Under the nose of a promotional robot, an anti-tip roller swings on a pair of links. One part on each side carries the links and their gas spring. This is one of the two. Datum: the links' pivot axis, 48 mm above the floor.

- The pivot is a 12 mm sleeve that turns in this part.
- The spring's upper M8 bolt is 37 mm forward and 79 mm up.
- The part is fixed to the flat side of a 25 mm square steel tube, whose underside is 92 mm up and which runs from 9.5 to 84.5 mm forward.
- A cross tube fills the space behind 9.5 mm forward, from 92 to 117 mm up.
- A second 12 mm sleeve sweeps through the space beside the links, 38 mm in front of the pivot, from 14° below level to 6° above.
- Loads: 110 N up at the bolt, 60 N down at the pivot.
- Floor dirt and wet.
- Twenty a year, for left and right alike.

Everything lies in one plane, so a flat plate is enough: 3 mm S235, laser-cut and welded to the tube. With no bends, the same plate serves either side.

The pivot hole is 12.3 mm, which lets the sleeve turn. At 60 N the pressure there is under 2 MPa. The bolt hole is 9 mm for M8. At least 6 mm of metal surrounds the pivot hole.

The outline follows the neighbours. The top overlaps the tube's side by 20 mm, over a length of 46 mm, for the weld. The rear edge slopes forward as it rises, and passes the cross tube with about 1 mm to spare. The front edge is cut back to 14 mm before the pivot, because the moving sleeve sweeps through there; a front edge dropped plumb from the top would be struck. Corners have a 6 mm radius. The plate is tumbled to take off the cut edge, and powder coated with the frame. The pivot hole is plugged for the coating, as 0.1 mm of powder on its wall would take 0.2 mm of the sleeve's 0.3 mm play; its bare steel is greased when the sleeve goes in.

The model, in CadQuery:

```python
"""Roller cheek. x runs to the robot's rear and y up, from a point on the floor 228 mm behind the links' pivot."""

import cadquery as cq

LINK_PIVOT = (-228, 48)
STRUT_TOP = (-265, 127)
ROLLER_CHEEK_T, ROLLER_CHEEK = 3, ((-242, 34), (-211, 34), (-244, 160), (-290, 160), (-279, 113), (-242, 72))  # thickness; corners as x, y
CLEAR = {3: 3.4, 4: 4.5, 5: 5.5, 6: 6.6, 8: 9}  # ISO 273, medium
SLEEVE = {6: 10, 8: 12}

result = (
    cq.Workplane("XY")
    .polyline(ROLLER_CHEEK)
    .close()
    .extrude(ROLLER_CHEEK_T)
    .edges("|Z")
    .fillet(6)
    .pushPoints([LINK_PIVOT])
    .circle((SLEEVE[8] + 0.3) / 2)
    .cutThruAll()
    .pushPoints([STRUT_TOP])
    .circle(CLEAR[8] / 2)
    .cutThruAll()
)
```
